- Carries the magnetic code ring by which a robot joint reads its output angle to 20 bits.
- Datum: top of the reader's chip, on the joint's axis, z up.
- Ring: 34 mm bore, 48 mm outside, 2 mm thick; it must run true, 0.7 mm above the chip.
- Shaft: a ground steel tube of 20 mm, which turns at up to 30 rpm. It ends at z = 8.6, and has a flat 0.3 mm deep from z = 2.7 upward.
- The stack's height varies, so the ring's height is set at assembly and then locked.
- Neighbours that stand still: a bearing's outer ring up to z = -1.3, and a circuit board from z = 11.3.
- Clean and dry; 1,500 a year.

Since the air gap is set on the assembled joint, the hub has to slide and then lock. Its bore is 20.02 mm on the 20 mm tube: free enough to move onto a 0.7 mm feeler, yet at most 0.01 mm off centre. An M3 set screw bears on the tube's flat.

I turn it from 6061 bar, which is non-magnetic, so it doesn't disturb the ring. The ring is bonded on a 33.94 mm seat from below, against a 1 mm flange of 37 mm diameter that gives it a 1.5 mm wide shoulder.

Above that the hub narrows to 28 mm, a 4 mm wall with enough thread for the screw, 2.5 mm below the top. The total height is 7.4 mm. When set, that leaves 2 mm over the bearing and 3.2 mm under the circuit board.

The model, in CadQuery:

```python
"""Large output hub. The origin lies on the joint's axis, 103.9 below the top of the reader's chip; z is up."""

import cadquery as cq

deck = 74
code_ring = (34, 48)
wire_tube = (20, 18)

BOND = 0.06
CLOSE = 0.02
EDGE = 0.3
OUTPUT_SCREW_TURN = 155
PILLAR = 12
SPACER = 8
CARRIER = 2
PCB = 1.6
SPIDER = 4
CODE_RING = 2
READ_GAP = 1.4
OUTPUT_HUB_H = 38
HUB_WALL = 4
HUB_FLANGE = (1.5, 1)
SPIDER_H = PILLAR + CARRIER + SPACER + PCB
READER_H = SPIDER_H + SPIDER

ring_z = deck + READER_H + PCB + READ_GAP
hub_dia = wire_tube[0] + 2 * HUB_WALL


def output_hub():
    """Carries the output's code ring over its reader. It slides down the wire tube onto a 0.7 feeler on the chip and is locked there, so no tolerance of the stack
    reaches the air gap; that leaves it 2 over the tube's bearing and 3.2 under the drive board."""
    hole, seat, flange, low, top = wire_tube[0] + CLOSE, code_ring[0] - BOND, code_ring[0] + 2 * HUB_FLANGE[0], ring_z, deck + OUTPUT_HUB_H
    shoulder = low + CODE_RING
    return (
        cq.Workplane("XY", origin=(0, 0, low))
        .circle(seat / 2).extrude(CODE_RING)
        .faces(">Z").workplane().circle(flange / 2).extrude(HUB_FLANGE[1])
        .faces(">Z").edges().chamfer(EDGE)
        .faces(">Z").workplane().circle(hub_dia / 2).extrude(top - shoulder - HUB_FLANGE[1])
        .faces(">Z").workplane().hole(hole)
        .faces("<Z or >Z").edges().chamfer(EDGE)
    )


def output_hub_screw():
    return (
        cq.Workplane("YZ", origin=(0, 0, deck + OUTPUT_HUB_H - 2.5))
        .circle(3 / 2).extrude(hub_dia / 2 + 2)
        .rotate((0, 0, 0), (0, 0, 1), OUTPUT_SCREW_TURN)
    )


result = output_hub().cut(output_hub_screw())
```
